Under a window robot, two water tanks are filled through short spouts that the owner opens and shuts with wet fingers. Each spout is 10 mm across outside, with a 7 mm bore that runs 4.9 mm from the mouth to the tank's inner floor. The stopper holds back water at about 1 kPa in any position and must not shake loose. The glass is 14.6 mm from the mouth; turning pads pass 18 mm from the spout's axis, and the body's edge is 15 mm away on the outward side. For two a robot, 200,000 are needed a year.

A soft stopper seals without a thread or a separate ring, so the cap is one piece of moulded silicone.

Its plug is 7.6 mm across in the 7 mm bore, a squeeze of 0.3 mm all round. It is hollow, which lets it give way when pushed in. Past the tank's floor it swells to a bead 8 mm across, which catches behind the edge and keeps the cap from working loose. The end tapers to find the bore.

Outside, a flange 1.6 mm thick covers the spout's mouth with a 6 mm radius. It leaves 13 mm to the glass. On the outward side it runs on into a tab that ends 13 mm from the axis, inside the body's edge and away from the pads, for a fingertip to pull. The bead is small enough to strip out of a plain two-part mould.

CAD program (FreeCAD, mm):

```python
"""Fill cap."""

import math
import FreeCAD as App
import Part
from FreeCAD import Vector

FLOOR_Z = 16
WALL = 2
FLOOR_TOP = FLOOR_Z + WALL
TANK_WALL = 1.5
FILLER_BORE = 7
FILLER_Z = 14.6
CENTRE = [(0, 0)]


def belt(z, circles, inset=0):
    """The outline of a belt drawn tight, anticlockwise, round circles (x, y, r)."""
    pairs = list(zip(circles, circles[1:] + circles[:1]))
    ways = [math.atan2(b[1] - a[1], b[0] - a[0]) - math.acos((a[2] - b[2]) / math.dist(a[:2], b[:2])) for a, b in pairs]
    on = lambda c, way: Vector(c[0] + (c[2] - inset) * math.cos(way), c[1] + (c[2] - inset) * math.sin(way), z)
    edges = []
    for k, (a, b) in enumerate(pairs):
        wrap = (ways[k] - ways[k - 1]) % math.tau
        edges += [Part.Arc(on(a, ways[k - 1]), on(a, ways[k] - wrap / 2), on(a, ways[k])).toShape(), Part.makeLine(on(a, ways[k]), on(b, ways[k]))]
    return Part.Face(Part.Wire(edges))


def turned(points, places=CENTRE):
    """A profile of (radius, z) points, revolved at each place."""
    solids = []
    for x, y in places:
        profile = Part.Face(Part.makePolygon([Vector(x + r, y, z) for r, z in points + points[:1]]))
        solids.append(profile.revolve(Vector(x, y, 0), Vector(0, 0, 1), 360))
    return solids


inside, r = FLOOR_TOP + TANK_WALL, FILLER_BORE / 2 + 0.3
cap = belt(FILLER_Z - 1.6, [(0, 0, 6), (10, 0, 3)]).extrude(Vector(0, 0, 1.6))
cap = cap.multiFuse(turned([(1.9, FILLER_Z), (r, FILLER_Z), (r, inside), (r + 0.2, inside + 0.4), (r - 0.7, inside + 1.8), (2, inside + 1.8)]))

result = cap.removeSplitter()
Part.show(result)
```
